A light sensor looks out of an air shower's side wall to see whether someone is inside. This bracket hangs it under a sheet deck. Datum: x from the passage face into the wall, y along it from the booth's middle, z from the deck's underside.

- Two M4 studs point down from the deck at x 38 and 56, y 24, with 8.8 mm free.
- The sensor weighs 61 g. It is 15.6 wide, centred on y 0, with its lens at x 8 and its middle at z -55. It is 48.5 high.
- Its two M4 screws run along y at x 42, 37 mm apart in height, and must find threads in the bracket.
- A blower stands beyond x 90 and slides out past this spot, so the bracket must come off from the booth with simple tools.
- 300 a year.

The load is negligible, so the aim is a bracket that holds its angle and comes off quickly. A single bend does it: a foot under the deck and an upright face beside the sensor.

I use 2 mm stainless 304, laser-cut and folded. It is stiff enough not to be knocked out of line by hand, and thick enough for pressed-in M4 nuts, which go into 5.4 mm holes. The sensor's screws then need no loose nuts in a cramped wall.

The upright's face lies at y 7.8, flat against the sensor's side, and runs down to z -82, just past the sensor's lower end. The foot turns away from the sensor to y 34 and has two 4.5 mm holes for the studs. Two nuts free the whole unit.

At 40 mm wide, from x 30 to 70, it takes in both studs and stays 20 mm clear of the blower.

CAD program (build123d, mm):

```python
"""Sensor bracket. Hangs under the deck, z = 0, with x from the passage face and y from the booth's middle."""

import math
from build123d import *

HEAVY = 2
CLEAR = {3: 3.4, 4: 4.5, 5: 5.5, 6: 6.6}  # clearance holes
CLINCH_HOLE = {4: 5.4, 5: 6.4, 6: 8.7}
DECK_Z = 570
SENSOR_Z, SENSOR_X, SENSOR_W, SENSOR_HX, SENSOR_HY = 515, 8, 15.6, 34, 37
SENSOR_STUDS = [(38, 24), (56, 24)]  # the bracket comes off to let the blower out
HANGER_X = 30
HANGER_W = 40
HANGER_Y = 34
HANGER_PAST = 27
X, Y, Z = Vector(1, 0, 0), Vector(0, 1, 0), Vector(0, 0, 1)
CUT = Mode.SUBTRACT
BOTH = (-1, 1)


def at(point, way, x_dir=None):
    """A place whose z axis points along way."""
    return Location(Plane(origin=point, x_dir=x_dir, z_dir=way))


def holes(d, points, way=Z, reach=5):
    """Holes in the piece in hand, reach to each side of the points."""
    with Locations(*[at(Vector(*p), way) for p in points]):
        Cylinder(d / 2, 2 * reach, mode=CUT)


def folded(points, t):
    """Section of a sheet t thick that lies to the left of the points. A corner's inside radius is t, or its third number."""
    spots = [Vector(*p[:2]) for p in points]
    ways = [(b - a).normalized() for a, b in zip(spots, spots[1:])]
    lefts = [Z.cross(w) for w in ways]
    with BuildSketch() as section:
        with BuildLine():
            for face in (0, t):
                here = spots[0] + lefts[0] * face
                for k in range(1, len(spots) - 1):
                    hand = math.copysign(1, ways[k - 1].cross(ways[k]).Z)
                    radius = (points[k][2] if len(points[k]) > 2 else t) + t * (hand > 0)
                    setback = radius * math.tan(math.radians(ways[k - 1].get_angle(ways[k])) / 2)
                    centre, arm = spots[k] - ways[k - 1] * setback + lefts[k - 1] * hand * radius, face - hand * radius
                    arc = [centre + n * arm for n in (lefts[k - 1], (lefts[k - 1] + lefts[k]).normalized(), lefts[k])]
                    Line(here, arc[0])
                    ThreePointArc(*arc)
                    here = arc[2]
                Line(here, spots[-1] + lefts[-1] * face)
            for k in (0, -1):
                Line(spots[k], spots[k] + lefts[k] * t)
        make_face()
    return section.sketch


SENSOR_SCREWS = [(SENSOR_X + SENSOR_HX, SENSOR_W / 2, SENSOR_Z - DECK_Z + s * SENSOR_HY / 2) for s in BOTH]

with BuildPart() as bracket:
    extrude(Plane.YZ.offset(HANGER_X) * folded([(HANGER_Y, 0), (SENSOR_W / 2, 0), (SENSOR_W / 2, SENSOR_Z - DECK_Z - HANGER_PAST)], HEAVY), HANGER_W, dir=X)
    holes(CLEAR[4], SENSOR_STUDS)
    holes(CLINCH_HOLE[4], SENSOR_SCREWS, Y)

result = bracket.part
```
